Carries a driven wheel on the end of a vehicle's half shaft. Distances run outward from the outer face of the shaft bearing's inner ring.

- Bearing's inner ring: 28.6 mm outside. It must be clamped from this side.
- Lip seal for a 30 mm running face, from 4 to 11 mm, in a fixed housing that ends at 11 mm.
- Shaft: 20 mm up to 52 mm, then M16 from 56 mm, with a nut and a washer 30 mm across. Key 6 × 6 × 25, middle at 32 mm, 2.5 mm proud.
- Wheel: disc 5 mm thick, inner face at 47.5 mm, bore 50 mm, four M10 × 16 on a 90 mm circle.
- Peak torque 55 N m; 590 N on the wheel when its partner lifts.
- Mud and water.
- 200 a year.

Key, seal and wheel all ask for steel here. At peak torque the key presses with 55 / 0.01 = 5.5 kN on 2.5 × 19 mm, which is 116 MPa, and the lip needs a hard running face. I turn the hub from C45 bar, harden its neck, broach the keyway, tap the wheel's holes and grind the neck, then blacken and paint the hub.

Turning alone would leave the neck too soft: C45 bar has about 200 HB, and a lip in mud wants 55 HRC, which is some 560 HB. So the neck is induction-hardened to 55 HRC under the seal, 0.8 mm deep, and plunge-ground to 30 mm. Both run from 3 to 12 mm, which keeps the grinding wheel off the step at 14 mm. The hardening comes before the broaching, which leaves less than 2 mm of wall there, and the grinding comes after it, to true up what both have bent.

Blackening alone won't keep off rust in mud and water either. The 40 mm body, the flange's back and edge, and the end outside the washer get paint over it. The pilot has only 0.1 mm of play in the wheel's bore, so it gets grease instead, and so does the neck. The faces under the wheel and the washer stay bare, as paint there would creep and slacken the screws and the nut.

It is one sleeve from the bearing to the nut. The inner end is 27 mm across and touches only the bearing's inner ring. The other end is at 56 mm, 4 mm past the shaft's full diameter, so the nut pulls on the hub and clamps the bearing through it.

A cone leads the seal's lip up to the 30 mm neck, which runs on to 14 mm. There the hub steps up to 40 mm, 3 mm clear of the housing.

The flange is 110 mm across and 10 mm thick, enough for nearly seven turns of M10. A 49.9 mm pilot passes through the wheel's bore and centres it, so the screws don't have to.

CAD program (CadQuery, mm):

```python
"""Hub."""

import cadquery as cq

TRACK_HALF = 232
RIM_SHEET = 2.5
WHEEL_CIRCLE = 90
WHEEL_PILOT = 50
AXLE_D = 20
AXLE_BEARING = (20, 47, 14)
BEARING_AT = 168
AXLE_SEAL = (30, 47, 7)
HUB_FLANGE = (110, 10)
HUB_END = 238
KEY = (6, 25)
KEY_DEPTHS = (3.5, 2.8)


def keyed_bore():
    keyway = cq.Workplane("XY").box(AXLE_D / 2 + KEY_DEPTHS[1], KEY[0] + 0.02, HUB_END, centered=(False, True, False))
    return cq.Workplane("XY").circle(AXLE_D / 2).extrude(HUB_END).union(keyway)


def make_hub():
    """Its neck runs in the seal and clamps the bearing's inner ring.
    z runs outward from the vehicle's middle plane; the brief's zero, the outer face of the bearing's inner ring, is at z = 182."""
    # From z = 185 to 194 the neck is induction-hardened to 55 HRC, 0.8 deep, and plunge-ground
    # Blackened, then painted; neck, pilot, bore, threads and clamped faces stay free of paint, and neck and pilot get grease
    nose, face, neck = BEARING_AT + AXLE_BEARING[2], TRACK_HALF - RIM_SHEET, AXLE_SEAL[0] / 2
    flange, back, pilot = HUB_FLANGE[0] / 2, face - HUB_FLANGE[1], (WHEEL_PILOT - 0.1) / 2
    return (
        cq.Workplane("XZ")
        .polyline([
            (0, nose), (neck - 1.5, nose), (neck, nose + 3), (neck, nose + 14),
            (20 - 1, nose + 14), (20, nose + 14 + 1), (20, back),
            (flange - 0.5, back), (flange, back + 0.5),
            (flange, face - 0.5), (flange - 0.5, face),
            (pilot, face), (pilot, HUB_END - 1), (pilot - 1, HUB_END), (0, HUB_END),
        ])
        .close()
        .revolve(360, (0, 0, 0), (0, 1, 0))
        .cut(keyed_bore())
        .cut(
            cq.Workplane("XY", origin=(0, 0, back - 1))
            .polarArray(WHEEL_CIRCLE / 2, 0, 360, 4)
            .circle(10 / 2)
            .extrude(HUB_FLANGE[1] + 2)
        )
    )


result = make_hub()
```
